- Carries the lower die of a chip-forming press; 20 a year. x and y start at the die centre.
- Ram force: 6.7 kN down at the centre, returned through the side plates.
- A lifter, 39.9 x 91.9, slides vertically through the centre and is guided here.
- Two guide posts, 20 mm, at (−57, ±117), within 0.04; two M8 stop pillars at (0, ±116).
- Two rails along y at x ±48: M3 every 25 mm, 4 mm pins at (56, ±80).
- Two support bars at x ±27, M4 at y ±35.
- Bearing blocks: M6 at (−100 ±14, ±84).
- Side plates above, y ±150: M10 at x −170 and −85, 8 mm dowels at −145.
- Below: walls at y ±150, M8 at x −20 and 45; spacers under x ±20 to ±36.
- Front cover: M4 at x −179 and 60.
- Cables: 40 mm at (−160, 85).

Everything in the die is located from this one plate, so flatness and hole positions matter more than strength. I start from ground C45 plate, 25 mm thick, saw it 3 mm over size all round and mill the outline to 255 x 320 mm, as a laser would harden the edge that takes the front cover's M4 threads. Then I drill in a jig, and mill and bore on a fixture plate.

If the spacers carried nothing, the section through the inner side-plate screws would see 6.7 kN x 85 mm on 262 mm of net width, about 21 N/mm². The spacers only steady the middle, since the force has to return through the bed to the side plates.

The 40 x 92 mm window guides the lifter with about 0.04 mm a side. The posts sit in bores 20 mm deep, which leaves a 5 mm floor for their screws to pull against. The side plates' screws enter from below in counterbores, because the walls stand right under them.

The model, in CadQuery:

```python
"""Press bed. x and y start at the die centre; z = 0 is the underside of the press, 64 below the bed."""

import cadquery as cq


def grid(xs, ys):
    xs, ys = (v if isinstance(v, (tuple, list)) else (v,) for v in (xs, ys))
    return [(x, y) for x in xs for y in ys]


def both(size, middle=0):
    return (middle - size, middle + size)


PITCH = {3: 0.5, 4: 0.7, 5: 0.8, 6: 1, 8: 1.25, 10: 1.5, 12: 1.75, 16: 2}
CLEAR = {3: 3.4, 4: 4.5, 5: 5.5, 6: 6.6, 8: 9, 10: 11, 12: 13.5}
COUNTERBORE = {3: 6.5, 4: 8, 5: 10, 6: 11, 8: 15, 10: 18, 12: 20}
LEAD_IN = 0.5
BUSH_HOLE = 40
PRESS_X = (-187, 68)
PRESS_HALF = 160
PRESS_WALL = 20
WALL_Y = PRESS_HALF - PRESS_WALL / 2
BED_Z = (64, 89)
PRESS_WAY = (-160, 85, BUSH_HOLE)
FRONT_COVER_X, FRONT_COVER_Z = (-179, 60), (22, 81)
BED_SCREW_X = (-20, 45)
CHEEK_SCREW_X = (-170, -85)
FRAME_DOWEL_X, FRAME_DOWEL = -145, (8, 40)  # diameter and length; one dowel locates each side plate on the bed
GUIDE_AT = grid(-57, both(117))
GUIDE_D = 20
GUIDE_SEAT = 20
PILLAR_AT = grid(0, both(116))
WAY_X = 48
WAY_PITCH = 25
WAY_HOLES = [WAY_PITCH * k for k in range(-3, 4)]
WAY_DOWELS, WAY_DOWEL_DEEP = grid(WAY_X + 8, both(80)), 8  # the master rail is pushed against two dowels; its fellow is tightened as the slides are run along
BACKER_HOLES = 35
LOWER_BACKERS = both(27)
WIDTH_X = -100
WIDTH_HALF = 76
BLOCK_T = 16
WEDGE_HALF = 20
LIFTER_HALF = 46
FRAME_DOWELS = grid(FRAME_DOWEL_X, both(WALL_Y))
BLOCK_SCREWS = grid(both(14, WIDTH_X), both(WIDTH_HALF + BLOCK_T / 2))


def seats(body, points, d, depth=None):
    """Reamed or bored holes with a lead-in."""
    return body.pushPoints(points).cskHole(d, d + 2 * LEAD_IN, 90, depth)


def tapped(body, points, m, depth):
    """Blind threads; the core hole goes three pitches deeper."""
    core = round(m - PITCH[m], 1)
    return body.pushPoints(points).cboreHole(core, m, depth, depth + 3 * PITCH[m])


def counterbored(body, points, m, sink):
    return body.pushPoints(points).cboreHole(CLEAR[m], COUNTERBORE[m], sink)


low, top = BED_Z
above = cq.Workplane("XY", origin=(0, 0, top))
# y runs backwards on the underside; its holes are symmetric about y = 0
below = cq.Workplane(cq.Plane(origin=(0, 0, low), xDir=(1, 0, 0), normal=(0, 0, -1)))
front = cq.Workplane("XZ", origin=(0, -PRESS_HALF, 0))

bed = cq.Workplane("XY", origin=(PRESS_X[0], -PRESS_HALF, low)).box(
    PRESS_X[1] - PRESS_X[0], 2 * PRESS_HALF, top - low, centered=False
)
opening = (
    cq.Workplane("XY", origin=(0, 0, low))
    .rect(2 * WEDGE_HALF, 2 * LIFTER_HALF)
    .extrude(top - low)
    .edges("|Z")
    .fillet(7)
)
bed = bed.cut(opening)

# underside
bed = bed.copyWorkplane(below)
bed = counterbored(bed, grid(CHEEK_SCREW_X, both(WALL_Y)), 10, 11)
bed = seats(bed, FRAME_DOWELS, FRAME_DOWEL[0])
bed = counterbored(bed, PILLAR_AT, 8, 9)
bed = counterbored(bed, BLOCK_SCREWS, 6, 7)

# front edge
bed = bed.copyWorkplane(front)
bed = tapped(bed, grid(FRONT_COVER_X, FRONT_COVER_Z[1]), 4, 8)

# top
bed = bed.copyWorkplane(above)
bed = counterbored(bed, grid(BED_SCREW_X, both(WALL_Y)), 8, 9)
bed = seats(bed, GUIDE_AT, GUIDE_D, GUIDE_SEAT)
bed = bed.pushPoints(GUIDE_AT).hole(CLEAR[8])
bed = tapped(bed, grid(both(WAY_X), WAY_HOLES), 3, 8)
bed = bed.pushPoints(WAY_DOWELS).hole(4, WAY_DOWEL_DEEP)
bed = tapped(bed, grid(LOWER_BACKERS, both(BACKER_HOLES)), 4, 14)
bed = bed.pushPoints([PRESS_WAY[:2]]).hole(PRESS_WAY[2])

result = bed
```
